Design the slipping member of a small friction clutch that is also a gear. It winds a reel and must slip continuously while it does so, without grease.

The wheel turns on an aluminium hub, 14 mm in diameter. Two smooth stainless washers, 18 mm across and keyed to the hub, squeeze it from both sides with 30 N. The gap between them is 4 mm with the spring at its set length. The wheel should slip at about 0.1 N m. Slip reaches about 60 rpm.

Its teeth drive an acetal gear of 81 teeth, module 0.8, 20°, on an axis 48.4 mm from the hub's. That gear is 4 mm wide and sits 0.8 mm off the wheel's middle plane. Indoors, eighteen a year.

The wheel rubs dry on steel, so I make it of acetal. With a friction of about 0.2, two faces, 30 N and a mean radius of 8 mm, it slips at 2 x 0.2 x 30 x 0.008 = 0.1 N m. The washers press with only 0.3 MPa, and slip at 60 rpm makes 0.6 W, which is little heat.

The centre distance fixes the teeth: 121 in all at module 0.8, so 40 here, on a 32 mm pitch circle. At the slip torque they carry 6 N.

The body is a plain disc, 4 mm thick to suit the gap, with no hub or recess, so both flat faces can serve as friction faces. The bore is 14.1 mm, which lets it turn freely on the hub. The teeth are thinned by 0.12 mm for running clearance in plastic. The blank is turned and reamed, then hobbed; for eighteen pieces that needs no mould.

CAD program (build123d, mm):

```python
"""Take up wheel."""

from math import acos, cos, pi, radians, sin, tan
from build123d import *

MODULE = 0.8
WHEEL_TEETH = 40
WHEEL_W = 4
WHEEL_BACKLASH = 0.12
HUB_D = 14
HUB_PLAY = 0.1


def teeth_sketch(module, teeth, backlash):
    pressure, pitch_r = radians(20), module * teeth / 2
    base_r, tip_r, root_r = pitch_r * cos(pressure), pitch_r + module, pitch_r - 1.25 * module

    def flank(r, side, k):
        roll = acos(min(base_r / r, 1))
        half = (pi * module / 2 - backlash) / (2 * pitch_r) + tan(pressure) - pressure - tan(roll) + roll
        return r * cos(2 * pi * k / teeth + side * half), r * sin(2 * pi * k / teeth + side * half)

    with BuildSketch() as outline:
        with BuildLine():
            for k in range(teeth):
                for side in (1, -1):
                    if root_r < base_r:
                        Line(flank(root_r, side, k), flank(base_r, side, k))
                    ThreePointArc(*[flank(r, side, k) for r in (max(base_r, root_r), pitch_r, tip_r)])
                Line(flank(tip_r, -1, k), flank(tip_r, 1, k))
                Line(flank(root_r, 1, k), flank(root_r, -1, k + 1))
        make_face()
    return outline.sketch


outline = teeth_sketch(MODULE, WHEEL_TEETH, WHEEL_BACKLASH)
with BuildPart() as wheel:
    extrude(outline, WHEEL_W)
    Hole((HUB_D + HUB_PLAY) / 2)

result = wheel.part
```
